A hand-held drone has a band round its waist, trapped between two shells. It frames the camera and the controls. Radii are from the duct axis, heights from the underside; the camera faces 270°.

- Shell edges lie at 11 and 16.1 mm height. Their tongues, 46.35 mm in outer radius, reach 1.1 to 1.2 mm inside the band; they are cut away over 18 mm at 90° and at 296°, and round the air pipe and the camera. All follow six shallow facets, 1 mm deep at 30°, 90° and so on.
- Camera: 7 mm lens barrel at 13.5 mm height, ending at radius 47.2 mm, behind a 9 × 0.8 mm window. The shells leave a 15.7 mm round opening.
- Rear, 90°, seen from outside: Micro-USB socket 3.1 mm left of centre, its front at radius 45.3 mm; 1.5 mm light pipe 2.45 mm right; 2.4 mm button 5.6 mm right, its end at radius 46.7 mm, which a fingertip must push in by 0.65 mm.
- A 16 × 4.4 mm film antenna sticks inside at 296°.
- A 2.8 mm high air pipe ends in the band at 180°.
- Fingers squeeze with 50 N. Make 200 a year.

Camera, charging socket and button all meet in this one ring, so I sinter it in PA12 with all its openings built in. It lies flat in the machine to keep its round faces round.

The band is 5 mm high with a 1 mm wall, which thins to 0.7 mm at the edge of the button's hole. The shells' tongues back it against a squeeze with 0.15 mm of play, except where they are cut away: there the wall bends alone until the finger rests on the shells, 0.3 to 0.4 mm further in. Edges are chamfered 0.2 mm for the fingers.

The bezel is 15.4 mm across and narrows to 10.6 mm at its nose, 48.5 mm from the axis. A 7.2 mm bore guides the lens barrel. The window sits 0.2 mm below the nose, so a flat surface does not rub it. A ring-shaped hollow 1.9 mm deep lightens the bezel from behind.

At the rear the inside is flat, which gives the button's shoulder a true face to bear on. Its 3 mm hole lies in a dish 0.4 mm deep, so that a fingertip can follow the button in. A second flat carries the antenna, and a notch in the lower edge lets the band drop over the air pipe.

The model, in CadQuery:

```python
"""Waist band."""

import math
import cadquery as cq

OUTER_R = 47.5
FACET = (0, 0.05, 0.65, 1, 0.65, 0.05)  # share of the depth at every 10 degrees; a facet lies at 30, 90, 150 ...
FACET_DEPTH = 1
WALL = 1
THIN = 0.8  # least wall of the sintered nylon, but for 0.7 at the rims of the button's hole and the window's recess, and 0.75 at the ends of the rear flat
PLAY = 0.15  # on each side of a lap or slot
WAIST_Z = 13.5
BAND_H = 5
BAND_Z0 = WAIST_Z - BAND_H / 2
BEZEL_D, BEZEL_NOSE_D = 15.4, 10.6
BEZEL_BACK, BEZEL_SHOULDER, BEZEL_FRONT = 43.4, 46.6, 48.5
WINDOW_D = 9
WINDOW_AT = 47.5
POWER_BAY = 90
CAMERA_BAY = 270
POWER_W = 17
PORT_BAY = 180
PORT_W = 2.8
USB_Y, LAMP_Y, BUTTON_Y = -3.1, 2.45, 5.6
USB_W = 7.5
USB_H = 2.5
BUTTON_D = 2.4
PIPE_D = 1.5
DISH_X, DISH_R, DISH_DEPTH = 46.3, 6, 0.4
REAR_R = OUTER_R - FACET_DEPTH
REAR_FLAT = REAR_R - WALL - 0.1
LENS_D = 7
ANTENNA_AT = 296
ANTENNA_R = 45.2
ANTENNA_L = 16


def polar(radius, angle, z=0):
    return cq.Vector(radius * math.cos(math.radians(angle)), radius * math.sin(math.radians(angle)), z)


def around(angle, x):
    """The place at x in the frame that is turned about the duct by this angle."""
    return cq.Location(polar(x, angle), cq.Vector(0, 0, 1), angle)


def outward(bay, x, y=0, z=WAIST_Z):
    """An upright workplane in a bay, whose normal points away from the duct."""
    origin = polar(x, bay, z) + polar(y, bay + 90)
    return cq.Workplane(cq.Plane(origin, xDir=polar(1, bay + 90), normal=polar(1, bay)))


def plan(radius, depth=FACET_DEPTH):
    """The ring's outline at one height: a circle with six shallow facets."""
    points = [polar(radius - depth * FACET[k % 6], 10 * k) for k in range(37)]
    way = cq.Vector(0, radius * math.radians(10), 0)
    edge = cq.Edge.makeSpline(points, tangents=[way, way], parameters=list(range(37)), scale=False)
    return cq.Sketch().face(cq.Wire.assembleEdges([edge]))


floor = cq.Workplane("XY", origin=(0, 0, BAND_Z0))
band = floor.placeSketch(plan(OUTER_R)).extrude(BAND_H).faces("|Z").edges().chamfer(0.2)
inside = (
    plan(OUTER_R - WALL)
    .push([around(ANTENNA_AT, ANTENNA_R + 2)])
    .rect(4, ANTENNA_L + 1, mode="s")  # flat for the antenna
    .clean()
    .push([around(POWER_BAY, REAR_FLAT - 2)])
    .rect(4, POWER_W - 1)  # flat behind the socket and button
    .clean()
    .push([around(POWER_BAY, REAR_FLAT + 2)])
    .rect(4, POWER_W - 1, mode="s")
    .clean()
)
band = band.cut(floor.placeSketch(inside).extrude(BAND_H, clean=False), clean=False)

bezel = (
    cq.Workplane(cq.Plane((0, 0, WAIST_Z), xDir=(0, 0, -1), normal=(1, 0, 0)))
    .moveTo(0, -BEZEL_FRONT)
    .lineTo(BEZEL_NOSE_D / 2, -BEZEL_FRONT)
    .radiusArc((BEZEL_D / 2, -BEZEL_SHOULDER), -3.5)
    .lineTo(BEZEL_D / 2, -BEZEL_BACK)
    .lineTo(0, -BEZEL_BACK)
    .close()
    .revolve(360, (0, 0, 0), (0, 1, 0))
)
lens_barrel = outward(CAMERA_BAY, BEZEL_BACK).circle(LENS_D / 2 + 0.1).extrude(8)  # M7 lens barrel
lens_mouth = cq.Workplane(
    obj=cq.Solid.makeCone(
        LENS_D / 2 + 0.4, LENS_D / 2 + 0.1, 0.3, pnt=polar(BEZEL_BACK, CAMERA_BAY, WAIST_Z), dir=polar(1, CAMERA_BAY)
    )
)
# the bezel is hollow, to lighten the nose
hollow = outward(CAMERA_BAY, BEZEL_BACK).circle(BEZEL_D / 2 - THIN).circle(LENS_D / 2 + 1.2).extrude(1.9)
window = outward(CAMERA_BAY, WINDOW_AT).circle(WINDOW_D / 2 + 0.1).extrude(2)
band = (
    band.union(bezel, clean=False)
    .cut(lens_barrel, clean=False)
    .cut(lens_mouth, clean=False)
    .cut(hollow, clean=False)
    .cut(window, clean=False)
)

# openings for the Micro-USB plug, the light pipe and the button
usb = outward(POWER_BAY, REAR_R - 2, USB_Y).rect(USB_W + 0.3, USB_H + 0.3).extrude(3).edges("|Y").fillet(0.8)
lamp = outward(POWER_BAY, REAR_R - 2, LAMP_Y).circle(PIPE_D / 2 + 0.05).extrude(3)
button = outward(POWER_BAY, REAR_R - 2, BUTTON_Y).circle(BUTTON_D / 2 + 0.3).extrude(3)
dish = outward(POWER_BAY, DISH_X + DISH_R - DISH_DEPTH, BUTTON_Y).sphere(DISH_R)
band = band.cut(usb, clean=False).cut(lamp, clean=False).cut(button, clean=False).cut(dish, clean=False)

# notch for the static port
notch_w = PORT_W + 2 * PLAY
notch = outward(PORT_BAY, OUTER_R - 2, z=BAND_Z0 + notch_w / 2).rect(notch_w, notch_w).extrude(4)
band = band.cut(notch, clean=False)

result = band
```
